- Seals the battery hatch in a robot's deck, under an equipment box that serves as its lid.
- Datum: front edge and centre line of the box's base, a flat plate 186 mm long and 252 mm wide with 6 mm corner radii.
- Hatch opening: from 9 to 175 mm behind the front edge, 95 mm to each side.
- Deck: 3 mm aluminium sheet on a stiff rim at the sides and rear. Ahead of the hatch only a bridge 63 mm wide is left between two openings, free over 224 mm from rim to rim.
- Four M5 screws pull the box down, 18 and 155 mm behind the front edge and 119 mm to each side. Tightened, they are to leave a gap of 1 mm; base and deck have no stops that hold it.
- The box comes off at every battery change, so the seal must work again each time.
- Rain, spray, sun and frost. Yearly need: 100, plus spares.

A seal that is opened at each battery change should be a loose rubber frame, not sealant. EPDM stands sun, frost and water. Sheet of 1.2 mm in a 1 mm gap would be squeezed by a sixth, but solid rubber asks about 1 MPa or more for that. On the 8 mm front strip this is 8 N/mm, under which the deck's bridge would sag some 5 mm even with clamped ends. So the deck would give way instead, and the middle of the front would hardly be squeezed.

The frame is therefore soft closed-cell EPDM sponge, 2 mm thick. Such sponge presses with only some 0.03 MPa at a quarter's squeeze: the bridge sags 0.6 mm at most, and there the sponge is still squeezed by a fifth. Over the stiff rim it is squeezed by half.

Sponge cannot stop the screws at a gap of 1 mm. The deck's designer is asked for four washers of 5.3 × 9 × 1 mm as stops, glued on the deck round the screw holes. Under the base they could come down on the sponge.

The outside follows the base, and the frame is laid over the four washers, which keep it in place. The opening is 170 × 218 mm and clears the hatch by 1 mm in front and 3 mm behind, so no rubber hangs in the battery's way.

The left and right sides are 17 mm wide because the screws and their washers pass through them. Round each 10 mm hole 5 mm of sponge is left on the inner side and 2 mm on the outer. Front and rear have no screws and need only 8 mm.

Laser cutting from sheet needs no die, which suits a hundred a year and single spares.

The part in CadQuery (millimetres):

```python
"""Hatch gasket. x runs to the rear, with the base's front edge at x = 250 and its centre line at y = 0; z = 0 is the middle of the sheet."""

import cadquery as cq

HULL_HALF = 128
GASKET_FREE = 2  # soft closed-cell EPDM sponge, squeezed to 1 mm at the screws
RIM_LINE = HULL_HALF - 9
BOX_SCREWS = [(x, s * RIM_LINE) for x in (268, 405) for s in (-1, 1)]
BOX_FRONT = 250
BOX_REAR = 436
BOX_HALF = 113
WASHER_HOLE = 10  # lies round the 9 mm washers on the deck that stop the box


def rect(x0, x1, y0, y1, r):
    return (
        cq.Workplane("XY")
        .box(x1 - x0, y1 - y0, GASKET_FREE)
        .edges("|Z")
        .fillet(r)
        .translate(((x0 + x1) / 2, (y0 + y1) / 2, 0))
    )


def discs(d, points):
    return (
        cq.Workplane("XY")
        .pushPoints(points)
        .circle(d / 2)
        .extrude(GASKET_FREE / 2, both=True)
    )


result = (
    rect(BOX_FRONT, BOX_REAR, 2 - HULL_HALF, HULL_HALF - 2, 6)
    .cut(rect(BOX_FRONT + 8, BOX_REAR - 8, 4 - BOX_HALF, BOX_HALF - 4, 6))
    .cut(discs(WASHER_HOLE, BOX_SCREWS))
)
```
